A resistance coil that runs near 375 °C and up to 790 V needs an insulating support, threaded on an earthed 8 mm steel rod and squeezed between 16 mm washers. The coil is a long spring of 1 mm wire, 9.5 mm outside, with about 550 loops; it is wound round the support, and neither its loops nor its neighbouring turns may touch. Each end of the coil goes to a terminal strap, 13 mm wide, which clamps on any diameter from 27.2 to 28.8 mm and must not slide off. The support may be at most 210 mm long. The assembly sees 10 g knocks in transport. Yearly need: 4,500.

Porcelain stands the heat and the voltage and is strong in compression, which is how the rod's washers load it. The tube is extruded, turned and grooved while leather-hard, then fired.

A round-bottomed helical groove holds the coil: radius 5.5 mm for the 9.5 mm coil, root diameter 29, ten turns. That puts 55 loops on a turn; round a 30 mm circle they stand 94 / 55 = 1.7 mm apart, so 1 mm wire keeps a 0.7 mm gap. A pitch of 12.5 mm leaves 3 mm between turns, with a ridge between them.

The groove runs out into a 28 mm seat at each end, 14 mm wide for the 13 mm strap. Firing moves this diameter by up to 0.8 mm either way, which the strap accepts. Collars of 38 mm, 12 mm long, retain the straps and lengthen the surface path to the washers.

The bore is 9 mm, to pass the rod despite shrinkage and camber. Walls are at least 9 mm, and the outer rims are rounded to 4 mm against chipping. Overall length is 188 mm.

The part in CadQuery (millimetres):

```python
"""Core."""

import cadquery as cq

CORE_L, COLLAR_D, CREST_D, ROOT_D, SEAT_D, SEAT_W = 188, 38, 35, 29, 28, 14
CORE_BORE = 9  # passes the rod in spite of shrinkage and camber
GROOVE_R, GROOVE_PITCH, TURNS = 5.5, 12.5, 10
BAND_Z = 75

groove_at = ROOT_D / 2 + GROOVE_R
collar_l = CORE_L / 2 - BAND_Z - SEAT_W / 2

helix = cq.Wire.makeHelix(GROOVE_PITCH, GROOVE_PITCH, groove_at)
turn = (
    cq.Workplane("XZ")
    .center(groove_at, 0)
    .circle(GROOVE_R)
    .sweep(cq.Workplane(obj=helix), isFrenet=True)
)

core = (
    cq.Workplane("XY")
    .cylinder(2 * BAND_Z - SEAT_W, CREST_D / 2)
    .rotate((0, 0, 0), (0, 0, 1), 90)
    .edges("%CIRCLE")
    .chamfer(2.5)
)
for i in range(-1, TURNS + 1):  # the groove runs out into both band seats
    core = core.cut(turn.translate((0, 0, (i - TURNS / 2) * GROOVE_PITCH)))

collar = (
    cq.Workplane("XY", origin=(0, 0, CORE_L / 2 - collar_l))
    .circle(COLLAR_D / 2)
    .extrude(collar_l)
    .faces(">Z").edges().fillet(4)
    .faces("<Z").edges().fillet(1)
)
core = (
    core.union(cq.Workplane("XY").cylinder(2 * BAND_Z + SEAT_W, SEAT_D / 2))
    .union(collar)
    .union(collar.mirror("XY"))
)
bore = cq.Workplane("XY").cylinder(CORE_L + 2, CORE_BORE / 2)

result = core.cut(bore)
```
